Each wheel of a small rover turns in one bearing just inside the chassis wall. This piece holds that bearing and the gearmotor. Datum: axle line and the wall's inner face; v up, depth inward (mm).

- Bearing: 30 outside, 17 bore, 10 wide. A circlip with lugs out to 24 diameter turns with the axle on its wall side.
- Motor plate: 54 x 34, flat against this piece at depth 10.3, four M3 screws at (±22, ±10). Its recess, 30 in diameter and 1.4 deep, centres on the bearing.
- Wall: four M4 screws from outside at (±38, -9) and (±22, 35). A slot 19 wide runs from the axle 33 sideways and 20 up, to the left or to the right. It must end up covered.
- Wall's edge at the front wheels: 46 ahead of the axle up to 26 above it, then sloping back to 69 straight above the axle. Flanges turn inward along it.
- Floor: 18.7 below the axle, joined to the wall by a bend of 2.3 inside radius.
- Loads: 11 N m tilting from a knock on the wheel, 2.5 N m motor torque.
- 400 a year.

The bearing's seat and the motor plate's face must be square to each other, so both are milled in one set-up. The outline is laser-cut from 12.7 mm 6061-T6 plate first.

The seat is 30 H7 and 8.7 mm deep. It leaves a 1.6 mm lip toward the wall, whose 26 mm bore clears the circlip's lugs. The ring stands 1.3 mm proud and centres the motor plate, with 0.1 mm of play in depth.

Only the boss, 54 mm wide, has the full 10.3 mm. The arms around it are 5 mm thick, enough for seven turns of M4. The tilting load puts about 11 / 0.044 = 250 N on the upper or lower pair of screws.

At 88 mm wide and 42 mm up from the axle the arms cover the slot on either hand, so one piece serves all four corners. Their upper corners are cut off to stay about 2 mm inside the wall's sloping edge at the front wheels. The lower edge reaches into the wall's bend, and a 1 mm chamfer clears it.

The part in FreeCAD (millimetres):

```python
"""Motor mount. The wheel bearing's housing; z = 0 lies on the tub's wall."""

import FreeCAD as App
import Part
from FreeCAD import Vector

FINE_CHAMFER = 0.3
SIDES = (1, -1)
RACE_D = 30
MOUNT_W, MOUNT_LOW, MOUNT_KNEE, MOUNT_TOP_W, MOUNT_HIGH, MOUNT_R = 88, 17.5, 25, 52, 42, 3
ARM_T, BOSS_T, BOSS_W, BOSS_HIGH, LIP_D, LIP_T, HEEL = 5, 10.3, 54, 17, 26, 1.6, 1  # the heel's chamfer clears the tub's bend
MOUNT_SCREWS = [(-38, -9), (38, -9), (22, 35), (-22, 35)]
BOSS_SCREWS = [(i * 22, j * 10) for i in SIDES for j in SIDES]


def above(places, z):
    return [Vector(x, y, z) for x, y in places]


def drill(shape, places, diameter, depth):
    """Flat-bottomed holes, sunk along -z of each place."""
    return shape.cut([Part.makeCylinder(diameter / 2, depth, p - Vector(0, 0, depth)) for p in places])


def prism(points, direction):
    return Part.Face(Part.makePolygon(points + points[:1])).extrude(direction)


def upright_edges(shape, height):
    return [e for e in shape.Edges if abs(e.CenterOfMass.z - height / 2) < 1e-4]


def mount_blank():
    half = [(MOUNT_W / 2, -MOUNT_LOW), (MOUNT_W / 2, MOUNT_KNEE), (MOUNT_TOP_W / 2, MOUNT_HIGH)]
    outline = half + [(-x, y) for x, y in reversed(half)]
    blank = prism(above(outline, 0), Vector(0, 0, ARM_T))
    return blank.makeFillet(MOUNT_R, upright_edges(blank, ARM_T))


boss = Part.makeBox(BOSS_W, MOUNT_LOW + BOSS_HIGH, BOSS_T, Vector(-BOSS_W / 2, -MOUNT_LOW, 0))
boss = boss.makeFillet(MOUNT_R, [e for e in upright_edges(boss, BOSS_T) if e.CenterOfMass.y > 0])
mount = mount_blank().fuse(boss).removeSplitter()
mount = drill(mount, [Vector(0, 0, BOSS_T)], LIP_D, BOSS_T)
mount = drill(mount, [Vector(0, 0, BOSS_T)], RACE_D, BOSS_T - LIP_T)  # H7
race_rim = [
    e for e in mount.Edges
    if isinstance(e.Curve, Part.Circle)
    and abs(e.Curve.Radius - RACE_D / 2) < 1e-4
    and abs(e.CenterOfMass.z - BOSS_T) < 1e-4
]
mount = mount.makeChamfer(FINE_CHAMFER, race_rim)
heel = prism(
    [
        Vector(-MOUNT_W / 2, -MOUNT_LOW, HEEL),
        Vector(-MOUNT_W / 2, -MOUNT_LOW, 0),
        Vector(-MOUNT_W / 2, HEEL - MOUNT_LOW, 0),
    ],
    Vector(MOUNT_W, 0, 0),
)
mount = mount.cut(heel)
mount = drill(mount, above(MOUNT_SCREWS, ARM_T), 4, ARM_T)
mount = drill(mount, above(BOSS_SCREWS, BOSS_T), 3, BOSS_T)

result = mount
Part.show(result)
```
